A toy robot's plywood body needs a lid that also carries its solar panels. Datum: middle of the width, in line with the robot's face; y runs back.

- Walls, 3 thick, at x = ±33, from y = 3 to 57. Each has a springy tab 9.5 long and 3 high at y = 37.5.
- Two lugs of the front plate, 8.5 wide, rise at x = ±19.5, from y = 0 to 3. Right behind each, an ornament's tongue, 7 wide, 3 thick and 3 long, comes down and locates in this part.
- Two panels, 54 x 54 x 2.8, are wired to the inside beforehand and must pass up past this part. Their four 1.2 mm leads stay near the middle, at about y = 45.
- The panels' feet need flat areas 10 x 20 at x = ±14, from y = 21 to 41.
- A rear door hinges at y = 58.5, 5.5 below the underside, and must open 110 degrees.
- A child's hand presses anywhere with 50 N.
- 20,000 a year.

Tabs, lugs, tongues and leads all come through this plate, so it is a flat 3 mm plywood sheet with openings, cut by laser. The 3 mm matches the tabs and tongues.

It measures 75 x 50, from 3 in front of the face to 47 behind it. Wall slots of 9.41 x 3.2 grip the tabs. Lug and tongue share a T-shaped slot, 9 wide in front and 7.3 behind.

The panels need no slot in it: they pass up edgewise just behind it, where 63 x 10 stays open between the walls. A half-round notch of 18 diameter in the middle of the rear edge gives the leads room, clear of the panels' feet. The door swings clear of the plate.

Under 50 N in the middle, the 41 mm of wood in front of the notch sees 50 x 63 / 4 / 61.5 mm³ = 13 MPa. At the rear edge less of the wood shares the load; if only half of it does, that makes 26 MPa. The rear edge has still to be tested with 50 N.

A closed slot for the panels, 62 x 9, would take a plate 66.5 deep, with a strip only 7.5 wide behind the slot. The strip's ends would only rest on the walls and could tilt, so with all 50 N on it, it would see up to 50 x 62 / 4 / 11.25 mm³ = 69 MPa, and thin plywood can break at that. So the plate ends at y = 47, where such a slot would begin. That leaves 4.8 of wood behind the wall slots.

CAD program (CadQuery, mm):

```python
"""Top plate."""

import cadquery as cq

SIDES = (1, -1)  # the robot's left, then its right
PLY = 3
WIDTH = 75
WALL_X = 33  # middle of each wall
CORNER_R = 3
TAB = 9.5
TAB_GRIP = 0.09  # set for each batch of plywood by a test cut
SLOT_W = 3.2  # takes the thickest sheet
TOP_TAB_Y = 37.5
LUG_X = 19.5
TENON_SLOT_W = 7.3
TOP_OVERHANG, TOP_DEPTH = 3, 50  # the wired panels pass up behind it
LUG_SLOT_W = 9
WIRE_GAP_D, WIRE_GAP_R = 18, 2  # notch for the panels' leads, and the rounding of its mouth

rear_y = TOP_DEPTH - TOP_OVERHANG
notch_mouth = cq.selectors.BoxSelector(
    (-WIRE_GAP_D / 2 - 1, rear_y - 1, -1), (WIRE_GAP_D / 2 + 1, rear_y + 1, PLY + 1)
)

plate = (
    cq.Workplane("XY")
    .moveTo(0, TOP_DEPTH / 2 - TOP_OVERHANG)
    .rect(WIDTH, TOP_DEPTH)
    .extrude(PLY)
    .edges("|Z")
    .fillet(CORNER_R)
    .moveTo(0, rear_y)
    .circle(WIRE_GAP_D / 2)
    .cutThruAll()
    .edges("|Z")
    .edges(notch_mouth)
    .fillet(WIRE_GAP_R)
    .pushPoints([(side * WALL_X, TOP_TAB_Y) for side in SIDES])
    .rect(SLOT_W, TAB - TAB_GRIP)
    .cutThruAll()
    # T-slots for lug and tongue
    .pushPoints([(side * LUG_X, PLY - SLOT_W / 2) for side in SIDES])
    .rect(LUG_SLOT_W, SLOT_W)
    .cutThruAll()
    .pushPoints([(side * LUG_X, PLY) for side in SIDES])
    .rect(TENON_SLOT_W, 2 * SLOT_W)
    .cutThruAll()
)

result = plate
```
